Turned with a hex key from above, this M4 spindle presses an insulating tip onto a busbar with 300 N, at about 0.3 N m. It works in a plastic guide 30 mm long: from the guide's lower end, the thread lies 11.3 to 19.3 mm up, with bores narrowing to 4.6 mm on both sides of it. The tip, 4.5 mm in diameter and 10.5 long with a 2.5 mm floor, is moulded onto the spindle's lower end and must not be pulled off. Its end has to reach bars 20 mm below the guide and draw back flush with it, against a positive stop. Indoor air; 100,000 a year.

The stop has to load the steel and not the moulded tip. A 4.4 mm collar therefore sits just above the tip and meets the underside of the guide's thread when the tip is flush. To let it get there, the plain 0.7 mm between collar and thread is a neck of 3.1 mm diameter, rolled along with the thread. The guide's M4 thread is only about 3.3 mm across its crests, so with that length left at the rolling blank's 3.55 mm the spindle would bind with the tip up to 0.7 mm proud. The spindle goes in from below, so its upper end has no head, only a 2 mm hex socket 2.5 deep.

Below the collar an 8 mm stub of 2.5 mm diameter is knurled to hold the tip. The collar spreads the thrust over the tip's rim.

Overall length is 35.5 mm, with 26 mm of thread. With the tip 20 mm below the guide, the upper end is 18 mm up, so over 6 mm of thread is still engaged. Even if the stub's 4.9 mm² took all 300 N, it would see 61 MPa, so soft C10C is strong enough. It cold heads well, the thread is rolled, and zinc protects it.

The model, in FreeCAD:

```python
"""Clamp screw. M4 socket set screw with a collar and a knurled stub, whose end is at z = 0."""

import math

import FreeCAD as App
import Part
from FreeCAD import Vector

THREAD, PITCH = 4, 0.7
TIP_Z = 38.7
TIP_L, TIP_FLOOR = 10.5, 2.5  # its length is the creepage from bar to screw for 720 V
END_R, END_Z = 0.5, 76.7  # the screw goes in from below, so its top is no wider than its thread
SOCKET_AF, SOCKET_DEPTH = 2, 2.5
COLLAR_D, COLLAR_H = 4.4, 0.8  # stops the screw under the guide's thread, so that nothing pulls at the tip
STUB_D, STUB_CHAMFER = 2.5, 0.3  # knurled; the tip is moulded on it
STUB_L = TIP_L - TIP_FLOOR
NECK_D = 3.1  # passes inside the crests of the guide's thread, so that the collar reaches it
THREAD_Z = STUB_L + COLLAR_H + PITCH
CLAMP_L = END_Z - TIP_Z - TIP_FLOOR

stub = Part.makeCylinder(STUB_D / 2, STUB_L)
collar = Part.makeCylinder(COLLAR_D / 2, COLLAR_H, Vector(0, 0, STUB_L))
neck = Part.makeCylinder(NECK_D / 2, PITCH, Vector(0, 0, STUB_L + COLLAR_H))
thread = Part.makeCylinder(THREAD / 2, CLAMP_L - THREAD_Z, Vector(0, 0, THREAD_Z))
screw = stub.multiFuse([collar, neck, thread]).removeSplitter()

screw = screw.makeChamfer(STUB_CHAMFER, [e for e in screw.Edges if e.CenterOfMass.z < 0.01])
screw = screw.makeFillet(END_R, [e for e in screw.Edges if e.CenterOfMass.z > CLAMP_L - 0.01])

socket_r = SOCKET_AF / 2 / math.cos(math.radians(30))
corners = [
    Vector(socket_r * math.cos(math.radians(a)), socket_r * math.sin(math.radians(a)), CLAMP_L)
    for a in range(0, 360, 60)
]
socket = Part.Face(Part.makePolygon(corners + corners[:1])).extrude(Vector(0, 0, -SOCKET_DEPTH))

result = screw.cut(socket)
Part.show(result)
```
